When a floor fan is put away, its 1.5 m mains cord, 6.8 mm thick, is wound between two of these on the back of the guard, one at each side below the motor. The back is a flat spiral of 1.5 mm steel wire at 9 mm pitch. It is flat from 84 to 175 mm from the fan's centre, and the motor's body, 63 mm in radius, stands out from its middle. The only load is the pull of a hand winding the cord, but the cord mustn't slip off while the fan is carried. The guard is chrome plated as a whole, with these on it. That makes 100,000 a year.

A hairpin of drawn steel wire, 3 mm, does this in one piece: cut and bent on a wire former, resistance-welded to the spiral, and plated with the guard.

Its two legs lie 16 mm apart and run flat for over 30 mm, so each crosses two or three turns of the spiral and the pull is shared among several welds. Beyond the legs the loop rises at 35° for 24 mm. Its tip then stands 24 × sin 35° = 13.8 mm clear of the guard, room for two thicknesses of cord, and the slope leans over the cord, so it can't slip off backward.

The closed round end leaves no cut wire to scratch the cord or a hand; both cut ends lie flat on the guard. Bends have an 8 mm radius at the centreline, well over the wire's own diameter.

The model, in CadQuery:

```python
"""Cord hook.

The origin lies 103 mm straight below the fan's centre. x runs out to the side, z backward,
and z = 0 is the middle of the legs' wire, 1.5 mm off the spiral.
The other hook is the same part, turned by 180 degrees about z.
"""

from math import cos, radians, sin, tan
import cadquery as cq

REAR_RIB_D = 3
HOOK_W = 16
HOOK_START = 95
HOOK_KNEE = 130
HOOK_RISE = 24
HOOK_ANGLE = 35


def cord_hook_path():
    half, knee = HOOK_W / 2, cq.Vector(HOOK_KNEE, 0, 0)
    way = cq.Vector(cos(radians(HOOK_ANGLE)), 0, sin(radians(HOOK_ANGLE)))
    neck = knee + way * (HOOK_RISE - half)
    start = cq.Vector(HOOK_START, 0, 0)
    side = cq.Vector(0, half, 0)

    # the knee is rounded with radius half
    setback = half * tan(radians(HOOK_ANGLE / 2))
    bend_start = knee - cq.Vector(setback, 0, 0)
    bend_end = knee + way * setback

    return cq.Wire.assembleEdges(
        [
            cq.Edge.makeLine(start + side, bend_start + side),
            cq.Edge.makeTangentArc(bend_start + side, cq.Vector(1, 0, 0), bend_end + side),
            cq.Edge.makeLine(bend_end + side, neck + side),
            cq.Edge.makeThreePointArc(neck + side, knee + way * HOOK_RISE, neck - side),
            cq.Edge.makeLine(neck - side, bend_end - side),
            cq.Edge.makeTangentArc(bend_end - side, way * -1, bend_start - side),
            cq.Edge.makeLine(bend_start - side, start - side),
        ]
    )


path = cord_hook_path()
d = REAR_RIB_D

result = (
    cq.Workplane("YZ", origin=(HOOK_START, HOOK_W / 2, 0))
    .circle(d / 2)
    .sweep(path)
)
```
